This piece closes the rear of an air cylinder's piston and holds a magnet in it. Let z = 0 be the floor of the piston's 30.3 mm bore, on which the cover stands. The bore's rim is at 7.4 mm. A brittle ring magnet, 30 x 20 x 4 mm, lies on the floor round the axis and must not be squeezed. A lip seal, 40 x 32 x 3 mm, sits outside the rim and needs a wall behind it at 7.5 mm. An 8 mm rod stub passes through the middle, and a 16 mm washer under an M8 nut presses on the rear face at 9 mm with 5.9 kN. At the end of each return stroke that face enters a recess 35.6 mm across and meets a rubber buffer with up to 3.5 kN. Air is at 10 bar. We build 5,000 cylinders a year, with one cover in each.

The clamp force must pass the magnet without touching it. I put a hub through the magnet's hole, 19.7 mm across and 4.2 mm high. The magnet is 4 mm thick, so it keeps 0.2 mm of end play while the hub carries the nut's 5.9 kN to the piston.

Above the hub a 30 mm pilot fills the piston's bore, with 0.15 mm a side, and covers the magnet. The flange is 35 mm across and 1.5 mm thick. It starts at 7.5 mm, 0.1 mm clear of the piston's rim, so only the hub is clamped. The flange gives the seal its wall and clears the recess by 0.3 mm a side.

The cover is turned from 6061-T6, which is non-magnetic and leaves the magnet's field alone. Hub, pilot, flange and the 8 mm hole are cut in one chucking, then the piece is faced to length.

The model, in FreeCAD:

```python
"""Piston cover. Hub, pilot and flange; the hub stands on z = 0."""

import FreeCAD as App
import Part
from FreeCAD import Vector

STROKE = 30
LENGTH = 45.5 + STROKE  # over the caps
EDGE = 0.3  # edge break and small lead-in
SEAT_AT = 13.5
BUFFER_T = 2.5
STOP_AT = SEAT_AT + BUFFER_T
PISTON_L = LENGTH - STROKE - 2 * STOP_AT  # with its cover
FLANGE_D, FLANGE_T = 35, 1.5  # thicker than the cap's recess is deep, so that the seals never reach a spigot
MAGNET_OD, MAGNET_ID, MAGNET_T = 30, 20, 4  # about 6 mT in the sensor slots
MAGNET_AT = 4.5
MAGNET_PLAY, MAGNET_END_PLAY = 0.3, 0.2
HUB_D, HUB_L = MAGNET_ID - MAGNET_PLAY, MAGNET_T + MAGNET_END_PLAY
COVER_L = PISTON_L - MAGNET_AT
STUB_D = 8


def half_section(*corners):
    """Half of a round piece's section, from its corners as (diameter, z)."""
    points = [Vector(d / 2, 0, z) for d, z in corners]
    return Part.Face(Part.makePolygon(points + points[:1]))


def rims(part, *circles):
    """The circular edges at these (diameter, z)."""
    return [edge for edge in part.Edges if isinstance(edge.Curve, Part.Circle)
            and any(abs(2 * edge.Curve.Radius - d) < 1e-3 and abs(edge.Curve.Center.z - z) < 1e-3 for d, z in circles)]


section = half_section((STUB_D, 0), (HUB_D, 0), (HUB_D, HUB_L), (MAGNET_OD, HUB_L), (MAGNET_OD, COVER_L - FLANGE_T),
                       (FLANGE_D, COVER_L - FLANGE_T), (FLANGE_D, COVER_L), (STUB_D, COVER_L))
cover = section.revolve(Vector(0, 0, 0), Vector(0, 0, 1), 360)
cover = cover.makeChamfer(EDGE, rims(cover, (HUB_D, 0), (STUB_D, 0), (MAGNET_OD, HUB_L), (FLANGE_D, COVER_L),
                                     (STUB_D, COVER_L)))

result = cover
Part.show(result)
```
